A robot's moving platform is a cup with a small motor inside, and needs a lid that carries the motor. Use the motor's axis as centre, with x along one of the platform's three lugs and z pointing from the lid into the motor.

The platform's rim is 46 mm round, with 22 mm wide stubs reaching 27 mm out at 0, 120 and 240°, and 3.2 mm radii where they meet the rim. It has M3 threads at 22 mm radius on the same lines. The motor weighs 0.1 kg. It has a 16 mm pilot, 1.5 mm high, and four M2.5 threads on a 20 mm square. Its wires leave through a 6 mm guard at (0, −18), which stands 3.5 mm out of its face, and they come with a plug already on.

Outside, a sensor needs two M2 screws at (−17.5, ±6.5), with 2.4 mm of thread. Two cable clips need M2 at (−16.5, −12.5) and (4, 12.5). Quantity: 200 a year.

The lid locates the motor, so I mill it from 6061 plate, with the pilot bore and all holes in one clamping, then turn it over and face it to thickness.

It is 3 mm thick. That gives the M2 screws their 2.4 mm of thread without reaching the motor, and leaves the wire guard 0.5 mm proud, so the wires don't rub on an edge. The outline follows the rim and its stubs, with a 0.4 mm chamfer along the seam.

The plug on the wires would not pass through a hole for the guard. So the guard lies in a notch, 6.4 mm wide and open to the lid's edge, and the wires slip in from the side. The 16 mm bore has a small lead-in on the motor's side. The M3 and M2.5 screws pass through clearance holes, and the four M2 holes are threaded right through.

The part in CadQuery (millimetres):

```python
"""Platform lid."""

import math
import cadquery as cq

LEG_ANGLES = (0, 120, 240)
LEAD_IN = 0.3
CLEARANCE = {2: 2.4, 2.5: 2.9, 3: 3.4, 4: 4.5, 8: 9}
BOSS_HALF = 11
PLATFORM_R = 23
PLATFORM_FILLET = 3.2
STUB_END = 27
PLATFORM_CHAMFER = 0.4  # round the lid's edge, along its seam with the platform
LID_T = 3
LID_SCREW_R = 22
STEPPER_PILOT = 16
STEPPER_HOLES = 20
WIRE_AT = -18
WIRE_WAY = 6.4
INDEX_AT = -17.5
INDEX_EARS = 13
CLIP_AT = (-16.5, -12.5)
TWIN_CLIP_AT = (4, 12.5)


def polar(radius, angle):
    return radius * math.cos(math.radians(angle)), radius * math.sin(math.radians(angle))


LID_SPOTS = [polar(LID_SCREW_R, leg) for leg in LEG_ANGLES]
STEPPER_SPOTS = [(x * STEPPER_HOLES / 2, y * STEPPER_HOLES / 2) for x in (-1, 1) for y in (-1, 1)]
INDEX_SPOTS = [(INDEX_AT, side * INDEX_EARS / 2) for side in (-1, 1)]


def platform_blank(reach, thickness):
    blank = cq.Workplane("XY").circle(PLATFORM_R).extrude(thickness)
    stub = cq.Workplane("XY").box(reach, 2 * BOSS_HALF, thickness, centered=(False, True, False))
    for leg in LEG_ANGLES:
        blank = blank.union(stub.rotate((0, 0, 0), (0, 0, 1), leg))
    return (
        blank.edges("|Z")
        .filter(lambda e: abs(math.hypot(e.Center().x, e.Center().y) - PLATFORM_R) < 0.01)
        .fillet(PLATFORM_FILLET)
    )


LID_THREADS = [*INDEX_SPOTS, CLIP_AT, TWIN_CLIP_AT]

wire_way = (
    cq.Workplane("XY")
    .center(0, WIRE_AT - WIRE_WAY)
    .slot2D(3 * WIRE_WAY, WIRE_WAY, 90)
    .extrude(LID_T)
)

lid = (
    platform_blank(STUB_END, LID_T)
    .cut(wire_way)
    .faces(">Z")
    .edges()
    .chamfer(PLATFORM_CHAMFER)
    .faces(">Z")
    .workplane(origin=(0, 0, LID_T))
    .cskHole(STEPPER_PILOT, STEPPER_PILOT + 2 * LEAD_IN, 90)
    .pushPoints(LID_SPOTS)
    .hole(CLEARANCE[3])
    .pushPoints(STEPPER_SPOTS)
    .hole(CLEARANCE[2.5])
    .pushPoints(LID_THREADS)
    .hole(2)
)

result = lid
```
